- The main body of a gold-coloured trophy cup. It should ring when tapped; it need not hold water.
- Datum: the top of the collar it stands on, at the cup's axis.
- Collar: 23.6 mm across, with four pips, 4 mm wide and 0.5 mm high, at radius 8.5 mm, two of them in line with the handles. An M6 rod with a 22 mm washer clamps the bowl down with up to 460 N.
- Two opposite handles each meet the outside twice. A 5 mm post with an M2.5 screw meets it at 108.6 mm up, radius 52.1 mm, square to the axis. An M3 peg with a 5 mm shoulder meets it at 54.5 mm up, radius 39.2 mm, its outer end tipped 7.6° down.
- Each handle may be pulled up with 20 N.
- A loose lid, with a skirt 102 mm across and 4 mm deep, rests on the rim at 120 mm.
- Mass: at most 250 g.
- 5,000 a year, indoors.

To ring, the bowl must be thin metal. I use drawing-quality steel, 0.6 mm thick: about 345 cm² of wall weighs 162 g. At 1 mm it would weigh 271 g, over the limit.

It is spun from a disc over a stepped mandrel. That needs one form, where drawing such a deep, narrow-bottomed shape would need a series of tools. So the profile opens steadily upward in small steps and three tall tiers, with every corner rounded. The top tier ends upright, which gives the handle's post a wall square to its screw.

The edge is rolled outward to a 2.5 mm bead, 108 mm across. It hides the raw edge and carries the lid, and the 103 mm mouth leaves the skirt 0.5 mm all round.

Holes are drilled in a jig: 6.6 mm for the rod, four of 4.3 mm for the pips, and 2.9 and 3.4 mm for each handle. Buffing, plating and lacquer follow.

CAD program (CadQuery, mm):

```python
"""Bowl. z = 0 is the inside of its floor, 0.6 mm above the datum."""

import math
import cadquery as cq

ROD_HOLE = 6.6  # ISO 273 clearance for M6
M3_HOLE = 3.4
KEYS = 4
PIP_CIRCLE = 8.5
PIP_HOLE = 4.3
SHEET = 0.6
BOWL_H, MOUTH_R, RIM_D = 120, 51.5, 2.5
BOWL = [(15.5, 0, 2), (16, 5.5, 1), (20.5, 6, 2), (21, 11.5, 1), (24.5, 12, 2), (25, 17.5, 1), (28.5, 18, 2), (29, 24, 1),
        (33, 24.5, 2.5), (35, 46.5, 1), (36.5, 46.7, 0.7), (36.5, 49.5, 1),  # lower tier and band
        (38, 49.7, 0.7), (42, 79.5, 1), (43.5, 79.7, 0.7), (43.5, 82.5, 1),  # middle tier and band
        (45.5, 82.7, 1.5), (MOUTH_R, 103, 15), (MOUTH_R, BOWL_H - SHEET - RIM_D / 2)]
HANDLE_ANGLES, POST_Z = (0, 180), 108
PEG_Z = 54
HANDLE_HOLES = {POST_Z: 2.9, PEG_Z: M3_HOLE}  # ISO 273 clearances for M2.5 and M3


def rounded(corners, out=0):
    """The ends of the arcs that round the corners of a section, moved out by the distance given."""
    arcs = []
    for a, b, c in zip(corners, corners[1:], corners[2:]):
        corner = cq.Vector(b[0], b[1])
        u = (corner - cq.Vector(a[0], a[1])).normalized()
        v = (cq.Vector(c[0], c[1]) - corner).normalized()
        t = b[2] * math.tan(u.getAngle(v) / 2)
        start = corner - u * t + cq.Vector(u.y, -u.x) * out
        end = corner + v * t + cq.Vector(v.y, -v.x) * out
        arcs.append(((start.x, start.y), (end.x, end.y)))
    return arcs


def bowl_section():
    """The section of the wall and its rolled rim."""
    corners = [(ROD_HOLE / 2, 0), *BOWL]
    rim_x, rim_z = MOUTH_R + RIM_D / 2, BOWL[-1][1]
    r_out, r_in = RIM_D / 2, RIM_D / 2 - SHEET
    k = math.sqrt(0.5)

    section = cq.Workplane("XZ").moveTo(ROD_HOLE / 2, 0)
    for start, end in rounded(corners):
        section = section.lineTo(*start).tangentArcPoint(end, relative=False)
    section = (
        section.lineTo(MOUTH_R, rim_z)
        .threePointArc((rim_x + k * r_out, rim_z + k * r_out), (rim_x, rim_z - r_out))
        .lineTo(rim_x, rim_z - r_in)
        .threePointArc((rim_x + k * r_in, rim_z + k * r_in), (rim_x - r_in, rim_z))
    )
    for start, end in reversed(rounded(corners, SHEET)):
        section = section.lineTo(*end).tangentArcPoint(start, relative=False)
    return section.lineTo(ROD_HOLE / 2, -SHEET).close()


def bowl_seat(z):
    """The plane that touches the outside of the bowl's wall at this height."""
    low, high = next((cq.Vector(a[0], 0, a[1]), cq.Vector(b[0], 0, b[1]))
                     for a, b in zip(BOWL, BOWL[1:]) if a[1] < z < b[1])
    up = (high - low).normalized()
    normal = cq.Vector(up.z, 0, -up.x)
    return cq.Plane(low + up * ((z - low.z) / up.z) + normal * SHEET, xDir=(0, 1, 0), normal=normal)


bowl = bowl_section().revolve(360, (0, 0, 0), (0, 1, 0))
for z, d in HANDLE_HOLES.items():
    hole = cq.Workplane(bowl_seat(z)).circle(d / 2).extrude(-2 * SHEET)
    for a in HANDLE_ANGLES:
        bowl = bowl.cut(hole.rotate((0, 0, 0), (0, 0, 1), a))
bowl = bowl.cut(
    cq.Workplane("XY").polarArray(PIP_CIRCLE, 0, 360, KEYS).circle(PIP_HOLE / 2).extrude(2 * SHEET, both=True)
)

result = bowl
```
